Drive wheels of a robot vacuum are geared down 60:1 in three spur stages. This piece links the second stage to the third, on a fixed 2 mm steel pin. z is measured from the case's thrust face, in mm.

- Driven by a PA6 pinion: module 0.6, 13 teeth, shifted +0.3, centre distance 19.5, teeth up to z 3.95.
- Drives a PA6 wheel: module 0.8, 45 teeth, shifted -0.3, centre distance 22.8, teeth from z 4.15 to 9.15.
- The cover's thrust face is at z 9.5.
- The driven wheel's bush has a flange of radius 5.5, 22.8 from this axis, up to z 1.65.
- Peak torque at the 45-tooth wheel is 0.6 N m; this piece turns at 300 rpm.
- Greased, closed case; quiet running.
- Two in each robot, 120,000 a year.

Both mates are PA6, so this one is acetal: the unlike pair wears less and runs quietly. Wheel and pinion are injection moulded as one piece, which needs no joint to carry the torque.

The centre distances give 52 teeth of module 0.6 and 12 of module 0.8. Twelve teeth would be undercut unless shifted by about 0.3 modules, so the pinion takes +0.3 and the wheel -0.3, to suit their mates.

Peak tooth force on the pinion is 0.6 N m/18 mm = 33 N. Over 5 mm of face, with a form factor of 0.3, the root sees 33/(0.8 x 5 x 0.3) = 28 MPa, which acetal bears for short peaks.

The wheel is 3.5 mm wide and ends below the neighbour's teeth. A recess in its face leaves a 1.8 mm web, so that it shrinks evenly. Total height is 9.2 mm, with 0.3 mm of end play; the bore is 2.15 mm.

The part in build123d (millimetres):

```python
"""Second gear."""

from math import acos, cos, degrees, pi, radians, sin, tan
from build123d import *

THIN = 1.8
DRAFT = 1
SIDES = (1, -1)  # the two flanks of a tooth


def polar(r, angle, centre=(0, 0)):
    return (centre[0] + r * cos(radians(angle)), centre[1] + r * sin(radians(angle)))


SHIFT, THINNING = 0.3, 0.08  # in modules: pinions are shifted out, wheels in
WHEEL_STAGES = ((0.5, 12, 48), (0.6, 13, 52), (0.8, 12, 45))  # 60 : 1
PIN_FREE = 2.15


def disc(d, at=(0, 0)):
    with BuildSketch() as s:
        with Locations(at):
            Circle(d / 2)
    return s.face()


def discs(d, places):
    return [disc(d, at) for at in places]


def poly(points, r=0):
    with BuildSketch() as s:
        with BuildLine():
            Polyline(*points, close=True)
        make_face()
        if r:
            fillet(s.vertices(), r)
    return s.face()


def teeth(module, count, shift):
    """Involute teeth of 20 degrees, the first on +x."""
    pitch, pressure = module * count / 2, radians(20)
    base, tip, root = pitch * cos(pressure), pitch + module * (1 + shift), pitch - module * (1.25 - shift)
    involute = lambda a: tan(a) - a
    half = lambda r: degrees((pi / 2 + 2 * shift * tan(pressure) - THINNING) / count + involute(pressure) - involute(acos(min(base / r, 1))))
    foot, edges = max(base, root), []
    for a in (360 * k / count for k in range(count)):
        for s in SIDES:
            edges.append(Edge.make_three_point_arc(*(polar(r, a + s * half(r)) for r in (foot, (foot + tip) / 2, tip))))
            if foot > root:
                edges.append(Edge.make_line(polar(root, a + s * half(foot)), polar(foot, a + s * half(foot))))
        edges.append(Edge.make_line(polar(tip, a - half(tip)), polar(tip, a + half(tip))))
        edges.append(Edge.make_line(polar(root, a + half(foot)), polar(root, a + 360 / count - half(foot))))
    return Face(Wire(edges))


def pinion_of(stage):
    return teeth(stage[0], stage[1], SHIFT)


def wheel_of(stage):
    return teeth(stage[0], stage[2], -SHIFT)


def prism(outline, a, b, draft=0, along="Z"):
    """The outline at a, narrowing by the draft toward b. It is drawn in (x, y) along Z, (y, z) along X, (x, z) along Y."""
    plane, a, b = {"Z": (Plane.XY, a, b), "X": (Plane.YZ, a, b), "Y": (Plane.XZ, -a, -b)}[along]
    solid = Solid.extrude(outline, (0, 0, b - a))
    if draft:
        walls = [f for f in solid.faces() if abs(f.normal_at().Z) < 0.5]
        solid = solid.draft(walls, Plane.XY if b > a else -Plane.XY, draft)
    return solid.moved(plane.offset(a).location)


def listed(outlines):
    return outlines if isinstance(outlines, list) else [outlines]


def pad(outlines, a, b, draft=DRAFT, along="Z", mode=Mode.ADD):
    add([prism(outline, a, b, draft, along) for outline in listed(outlines)], mode=mode)


def pocket(outlines, a, b, draft=DRAFT, along="Z"):
    pad(outlines, a, b, draft, along, Mode.SUBTRACT)


def holes(d, places, a, b, along="Z"):
    pocket(discs(d, places), a, b, 0, along)


def spun(profile):
    """A profile in (radius, z), revolved about z."""
    return Solid.revolve(Plane.XZ * (poly(profile) if isinstance(profile, list) else profile), 360, Axis.Z)


def turned(profile, mode=Mode.ADD):
    add(spun(profile), mode=mode)


def wheel_root(stage):
    return stage[0] * (stage[2] / 2 - 1.25 - SHIFT)


def compound_gear(meshes, drives, width, height):
    """A wheel from z = 0, and on it the pinion of the next stage."""
    root = wheel_root(meshes)
    with BuildPart() as p:
        pad(wheel_of(meshes), 0, width, 0)
        pad(pinion_of(drives), width, height, 0)
        turned([(3, 0), (3.3, width - THIN), (root - 2.1, width - THIN), (root - 1.8, 0)], Mode.SUBTRACT)
        holes(PIN_FREE, [(0, 0)], 0, height)
    return p.part


result = compound_gear(*WHEEL_STAGES[1:], 3.5, 9.2)
```
